- Keeps the hand pick for reticles upright and within reach on a pod opener's deck.
- The pick's handle is about 16 mm thick. It is dropped in and pulled out with one hand, many times a day.
- Fixing: two M3 threads in the aluminium deck, 32 mm apart from front to back. Datum: the point midway between them.
- Room: the deck's flat ends 15 mm to the left. On the right, the flange of a parked pod shell can come within 18 mm.
- Loads: only the pick's weight and a knock from the hand.
- ISO class 5 room; it must not scratch the handle or shed, and is wiped with isopropanol.
- 100 a year.

A plain block with a blind hole is enough. Acetal is kind to the handle and mills cleanly from plate in two set-ups.

The bore is 17 mm, a millimetre over the handle, and 26 mm deep in a block 30 mm high, so a 4 mm floor keeps the pick off the deck. The block is 24 mm wide. That leaves 3.5 mm of wall beside the bore, 3 mm to the deck's edge and 6 mm to the shell's flange.

Lengthwise it is 46 mm, to take a screw on each side of the bore. The heads sit deep in counterbores, on 6 mm of material, where they can't catch a glove, and 4.2 mm of wall remains between counterbore and bore. The upright corners have 6 mm radii, and the top edges are chamfered for wiping.

CAD program (OpenSCAD, mm):

```openscad
// Pick holder. A socket for the handle of a mask pick

$fn = 96;

SIDE_SEAT = 6;
HOLDER_W = 24;
HOLDER_L = 46;
HOLDER_H = 30;
HOLDER_R = 6;
HOLDER_BORE = 17;
HOLDER_DEEP = 26;
HOLDER_SCREW_YS = [-16, 16];
CLEAR_3 = 3.4;
COUNTERBORE_3 = 6.5;
CHAMFER = 0.8;
eps = 0.01;

// A rounded block with a chamfer around its top
module body() {
    hull()
        for (x = [-1, 1], y = [-1, 1])
            translate([x * (HOLDER_W / 2 - HOLDER_R), y * (HOLDER_L / 2 - HOLDER_R), 0]) {
                cylinder(r = HOLDER_R, h = HOLDER_H - CHAMFER);
                cylinder(r = HOLDER_R - CHAMFER, h = HOLDER_H);
            }
}

// The blind bore for the handle, with a chamfered mouth
module bore() {
    translate([0, 0, HOLDER_H - HOLDER_DEEP])
        cylinder(d = HOLDER_BORE, h = HOLDER_DEEP + eps);
    translate([0, 0, HOLDER_H - CHAMFER - eps])
        cylinder(r1 = HOLDER_BORE / 2 - eps,
                 r2 = HOLDER_BORE / 2 + CHAMFER + eps,
                 h = CHAMFER + 2 * eps);
}

// A through hole with a deep counterbore for the screw's head
module screw_hole() {
    translate([0, 0, -eps])
        cylinder(d = CLEAR_3, h = HOLDER_H + 2 * eps);
    translate([0, 0, SIDE_SEAT])
        cylinder(d = COUNTERBORE_3, h = HOLDER_H - SIDE_SEAT + eps);
}

difference() {
    body();
    bore();
    for (y = HOLDER_SCREW_YS)
        translate([0, y, 0])
            screw_hole();
}
```
